Body shell for a waitress-shaped robot, 200 a year. A steel frame inside carries the arms and trays, so the shell holds only itself, a touch screen and a rear cover.

Heights are from the top of the waist plate, x and y from the upright axis.
- Waist plate: four M5 threads at x ±30, y ±29.
- Skirt below: its top edge is at 7.5, with an opening of 97 × 78 half axes. Spills must run outside it.
- Frame: the shell is lowered over a shoulder bar 150 long and 38 square. Arm stubs 31.75 square leave it sideways at 313. The arm covers' inner faces are at x ±150.
- Shoulder screws at x ±36 and ±62 are tightened from above. The head's collar covers the top at 375.
- Screen: 196 × 122, VESA 75 centred 13 below its middle, on the chest, leaning back 33 degrees; screwed from behind.
- Rear cover: 112 × 164, centred at 188, M4 screws at x ±30 and 73 above and below its centre, into flush rivet nuts that sit in 6 mm holes in the shell.

The shell is narrow at the waist, wide at the shoulders and nearly closed at both ends. Rotational moulding makes that as one hollow piece with no glued seam, from a tool that 200 a year can carry. I use PA6 with a 3 mm wall, and paint it.

Moulded hollows vary, so nothing fits tightly. The arm holes are 50 mm, about 4 clear of the stubs' corners. Flats at x ±147.5 leave room for a foam ring against each arm cover.

At the bottom a spigot of 94 × 75 half axes reaches down to the waist plate, inside the skirt's opening. The body above it ends flush with the skirt's outside, 4.5 above its top edge. That alone would let spills creep in, so a closed-cell foam ring, 6 thick, is glued under the body and squeezed into the gap; spills then run down the outside. The floor has a 158 × 42 slot to pass the shoulder bar, with four screw holes beside it.

A 150 × 76 opening at the top gives access to the shoulder screws. The screen sits on a sunken, leaning seat. Its screws are reached through a 92 × 128 opening in the back, which the cover closes.

The part in CadQuery (millimetres):

```python
"""Torso. z = 0 is the ground under the robot; the top of the waist plate, on which the shell's floor rests, is at z = 840 (FLOOR_Z). The front faces -y."""

import math
import cadquery as cq

CLEAR = {3: 3.4, 4: 4.5, 5: 5.5, 6: 6.6, 8: 9, 10: 11}
SHOULDER_Z = 1153
WAIST_Z = 847.5
WAIST_GAP = 4.5
TORSO_Z = WAIST_Z + WAIST_GAP
WAIST_PLATE, WAIST_LAP = (94, 75), 12  # half axes of the plate and of the torso's spigot, 3 clear of the skirt all round; the spigot's length
FLOOR_Z = TORSO_Z - WAIST_LAP
WAIST_SCREW_X = 30
WAIST_SCREW_Y = 29
ARM_X = 171
STUB_HOLE = 50
SHELL = 3
COLLAR_Z = 1215
TORSO_FLAT_X = 147.5
TORSO_ROWS = [(TORSO_Z, 101, -82, 82, 2), (883, 97, -76, 78, 2.1), (933, 104, -79, 78, 2.2), (983, 118, -91, 82, 2.3), (1033, 134, -110, 86, 2.6),
              (1068, 144, -116, 88, 2.7), (1113, 158, -93, 84, 2.7), (1158, 167, -64, 70, 2.7), (1186, 164, -50, 58, 2.6), (1200, 148, -45, 53, 2.3),
              (COLLAR_Z, 98, -43, 51, 2.1)]
COLLAR_WAY, COLLAR_WAY_Y, BAR_WAY = (150, 76, 37), 2, (158, 42, 7)
COVER, COVER_Y, COVER_Z, COVER_SCREW = (112, 164, 20), 72, 1028, (30, 73)  # sunk in the back
COVER_WAY = (92, 128, 12)  # in line with the screen's four screws
SCREEN = (196, 122, 17)
SCREEN_Y = -71
SCREEN_Z = 1131
SCREEN_LEAN = 33
SCREEN_VESA, SCREEN_VESA_V, SCREEN_WAY_D = 75, -13, 25  # a driver passes under the shoulder bar


def corners(x, y):
    return [(x, y), (x, -y), (-x, y), (-x, -y)]


WAIST_SCREWS = corners(WAIST_SCREW_X, WAIST_SCREW_Y)
SCREEN_SCREWS, COVER_SCREWS = [(x, SCREEN_VESA_V + v) for x, v in corners(SCREEN_VESA / 2, SCREEN_VESA / 2)], corners(*COVER_SCREW)


def window(size, grow=0):
    """A rounded rectangle (width, height, corner), grown all round."""
    return cq.Sketch().rect(size[0] + 2 * grow, size[1] + 2 * grow).vertices().fillet(size[2] + grow).reset()


def eased(rows, count):
    """Rows at even steps on curves that pass through the given ones without overshoot."""
    steps = [math.hypot(b[0] - a[0], max(abs(v - u) for u, v in zip(a[1:-1], b[1:-1]))) for a, b in zip(rows, rows[1:])]
    rates = [[(v - u) / h for u, v in zip(a, b)] for a, b, h in zip(rows, rows[1:], steps)]
    slopes = [rates[0], *([2 * p * q / (p + q) if p * q > 0 else 0 for p, q in zip(a, b)] for a, b in zip(rates, rates[1:])), rates[-1]]
    out = []
    for i in range(count):
        s, k = i * sum(steps) / (count - 1), 0
        while k < len(steps) - 1 and s > steps[k]:
            s, k = s - steps[k], k + 1
        t, h = s / steps[k], steps[k]
        out.append([(1 + 2 * t) * (1 - t) ** 2 * a + t * (1 - t) ** 2 * h * p + t * t * (3 - 2 * t) * b + t * t * (t - 1) * h * q
                    for a, b, p, q in zip(rows[k], rows[k + 1], slopes[k], slopes[k + 1])])
    return out


def oval(z, side, front, back, fullness=2):
    """Points round a level section that reaches so far to the sides, the front and the back."""
    points = []
    for angle in range(90, 450, 15):
        c, d = math.cos(math.radians(angle)), math.sin(math.radians(angle))
        r = (abs(c) ** fullness + abs(d) ** fullness) ** (-1 / fullness)
        points.append(cq.Vector(side * r * c, (back if d > 0 else front) * abs(r * d), z))
    return points


def lofted(rings):
    return cq.Solid.makeLoft([
        cq.Wire.assembleEdges([cq.Edge.makeSpline(ring, periodic=True, parameters=list(range(len(ring) + 1)))])
        for ring in rings
    ])


def sunk(rings, wall):
    """The rings of the surface that lies one wall further in; the end rings stay in their planes."""
    normals = [[(ring[(k + 1) % len(ring)] - ring[k - 1]).cross(after[k] - before[k]).normalized() for k in range(len(ring))]
               for before, ring, after in zip([rings[0], *rings], rings, [*rings[1:], rings[-1]])]
    inner = [[p - n * wall for p, n in zip(*both)] for both in zip(rings, normals)]
    for end in (0, -1):
        inner[end] = [p - cq.Vector(n.x, n.y, 0) * (wall / (1 - n.z ** 2)) for p, n in zip(rings[end], normals[end])]
    return inner


def upright_rings(rows, count):
    return [oval(*row) for row in eased(rows, count)]


LEAN = math.radians(SCREEN_LEAN)
SCREEN_AT = cq.Plane((0, SCREEN_Y, SCREEN_Z), (1, 0, 0), (0, -math.cos(LEAN), math.sin(LEAN)))
COVER_AT = cq.Plane((0, COVER_Y, COVER_Z), (1, 0, 0), (0, 1, 0))


def torso_form(wall=0):
    """With a spigot for the skirt, flats for the arms, and seats for the screen and the back cover."""
    width, height, _ = SCREEN
    seat = (
        cq.Workplane(SCREEN_AT)
        .workplane(offset=-wall)
        .center(0, 3 + wall - 25)
        .rect(width + 2 * (3 + wall), height + 50)
        .extrude(40 + wall)
        .edges()
        .fillet(3 + wall)
    )
    recess = (
        cq.Workplane(COVER_AT)
        .workplane(offset=-wall)
        .placeSketch(window(COVER, 5 + 0.7 * wall))
        .extrude(25, taper=-20)
        .faces("<Y")
        .edges()
        .fillet(4 + wall)
    )
    spigot = (
        cq.Workplane(origin=(0, 0, FLOOR_Z + wall))
        .ellipse(WAIST_PLATE[0] - wall, WAIST_PLATE[1] - wall)
        .extrude(WAIST_LAP)
        .faces("<Z")
        .edges()
        .fillet(6 - wall)
    )
    flats = cq.Workplane(origin=(0, 0, TORSO_Z + wall)).box(
        2 * (TORSO_FLAT_X - wall), 400, COLLAR_Z - TORSO_Z - 2 * wall, centered=(True, True, False)
    )
    return (
        cq.Workplane(obj=lofted(sunk(upright_rings(TORSO_ROWS, 34), wall)))
        .intersect(flats)
        .union(spigot)
        .edges()
        .filter(lambda e: e.geomType() == "ELLIPSE" and abs(e.Center().z - TORSO_Z - wall) < 0.1)
        .fillet(0.5 + wall)
        .cut(seat)
        .cut(recess)
    )


floor = cq.Workplane(origin=(0, 0, FLOOR_Z - 1))
collar = cq.Workplane(origin=(0, COLLAR_WAY_Y, COLLAR_Z + 1))
screen = cq.Workplane(SCREEN_AT).workplane(offset=1)
cover = cq.Workplane(COVER_AT).workplane(offset=1)

torso = (
    torso_form()
    .cut(torso_form(SHELL))
    .cut(floor.placeSketch(window(BAR_WAY)).extrude(2 * SHELL))
    .cut(floor.pushPoints(WAIST_SCREWS).circle(CLEAR[5] / 2).extrude(2 * SHELL + 1))
    .cut(collar.placeSketch(window(COLLAR_WAY)).extrude(-2 * SHELL))
    .cut(cq.Workplane("YZ").center(0, SHOULDER_Z).circle(STUB_HOLE / 2).extrude(ARM_X, both=True))
    .cut(screen.pushPoints(SCREEN_SCREWS).circle(CLEAR[4] / 2).extrude(-2 * SHELL - 1))
    .cut(screen.circle(SCREEN_WAY_D / 2).extrude(-2 * SHELL - 1))
    .cut(cover.placeSketch(window(COVER_WAY)).extrude(-3 * SHELL))
    .cut(cover.pushPoints(COVER_SCREWS).circle(6 / 2).extrude(-2 * SHELL - 1))
)

result = torso
```
